- This part roofs a closed transformer case that hangs on a wall, outdoors in rain or indoors in grinding dust.
- It closes a rectangular can, 280 mm wide and 248 deep outside. All heights are from the can's upper rim.
- Each side of the can has a 1/4-20 thread at mid-depth, 6.5 below the rim. The screw's head is 13 across.
- Two wall rails stand against the can's back. They leave 7 mm free behind it, down to 18.5 below the rim.
- During production the can stands upside down on this part, on a flat floor. The core is lowered in and liquid resin is poured, up to 660 N in all. A bead of sealant is first laid round the inside of the seam.
- In service the case may reach about 98 °C (estimated).
- 2,000 are needed a year.

Water runs down the case, so the roof's edges must lap outside the walls. I fold a shallow pan from 1.5 mm galvanised sheet, laser-cut, with four flanges that reach 22 down from its top face. It is spot welded to the can and powder coated with it; the zinc guards the lap.

Inside it measures 280.3 × 248.3, with 0.15 of play a side. So close a fit works because the flanges are free of each other at the corners, and each can spring over the rim. The sealant inside keeps resin from leaving by these corners.

The inside bend radius is 3. With the sheet's 1.5, the rim sits 4.5 below the top face, just where the bend ends, and isn't forced into the curve.

One 7.1 mm hole a side lies 11 below the top face. The 13 mm screw head covers 4.5 to 17.5, clear of the bend. The rear flange ends 1 mm short of the rails.

The part in FreeCAD (millimetres):

```python
"""Top cap.

+X is up, and x = 0 is the cap's top face, 4.5 above the can's rim. Y runs across the width and Z through the depth.
"""

import math

import FreeCAD as App
import Part
from FreeCAD import Vector

WIDTH = 280
DEPTH = 248
SHEET = 1.5
BEND_R = 3  # inside radius of the case's folds
FOLD = BEND_R + SHEET
CAP_PLAY = 0.15  # each side; its four flanges are free at the corners, and spring over the can's rim
CAP_W, CAP_D = WIDTH + 2 * CAP_PLAY, DEPTH + 2 * CAP_PLAY
CAP_FLANGE, CAP_CORNER_GAP = 22, 1.5
CLEAR_D = 7.1
CAP_SCREW_X = 11  # from the cap's face
SIDES = (-1, 1)


def folded(across, length):
    """Sheet folded to a U about the inside width across, centred along Z."""
    inner = across / 2
    outer = inner + SHEET
    bend = inner - BEND_R  # the folds' centres are at (-FOLD, +-bend)
    z = -length / 2

    def point(x, y):
        return Vector(x, y, z)

    def line(start, end):
        return Part.LineSegment(point(*start), point(*end)).toShape()

    def arc(radius, side):
        middle = radius * math.sqrt(0.5)
        return Part.Arc(
            point(-FOLD, side * (bend + radius)),
            point(-FOLD + middle, side * (bend + middle)),
            point(-FOLD + radius, side * bend),
        ).toShape()

    wire = Part.Wire([
        line((-CAP_FLANGE, -outer), (-FOLD, -outer)),
        arc(FOLD, -1),
        line((0, -bend), (0, bend)),
        arc(FOLD, 1),
        line((-FOLD, outer), (-CAP_FLANGE, outer)),
        line((-CAP_FLANGE, outer), (-CAP_FLANGE, inner)),
        line((-CAP_FLANGE, inner), (-FOLD, inner)),
        arc(BEND_R, 1),
        line((-SHEET, bend), (-SHEET, -bend)),
        arc(BEND_R, -1),
        line((-FOLD, -inner), (-CAP_FLANGE, -inner)),
        line((-CAP_FLANGE, -inner), (-CAP_FLANGE, -outer)),
    ])
    return Part.Face(wire).extrude(Vector(0, 0, length))


def make_top_cap():
    solids = []
    for angle, across, along, gap in ((90, CAP_D, CAP_W, CAP_CORNER_GAP), (0, CAP_W, CAP_D, 0)):
        pieces = [folded(across, along - 2 * BEND_R)]
        # past the corner reliefs the flanges run on to the open corners
        length = along - 2 * gap
        for side in SIDES:
            wall = side * (across + SHEET) / 2
            corner = Vector(-CAP_FLANGE, wall - SHEET / 2, -length / 2)
            pieces.append(Part.makeBox(CAP_FLANGE - FOLD, SHEET, length, corner))
        solids += [piece.rotated(Vector(0, 0, 0), Vector(1, 0, 0), angle) for piece in pieces]
    part = solids[0].multiFuse(solids[1:]).removeSplitter()

    # one cylinder makes the screw holes in both flanges
    reach = CAP_W / 2 + 2 * SHEET
    screws = Part.makeCylinder(CLEAR_D / 2, 2 * reach, Vector(-CAP_SCREW_X, -reach, 0), Vector(0, 1, 0))
    return part.cut(screws)


result = make_top_cap()
Part.show(result)
```
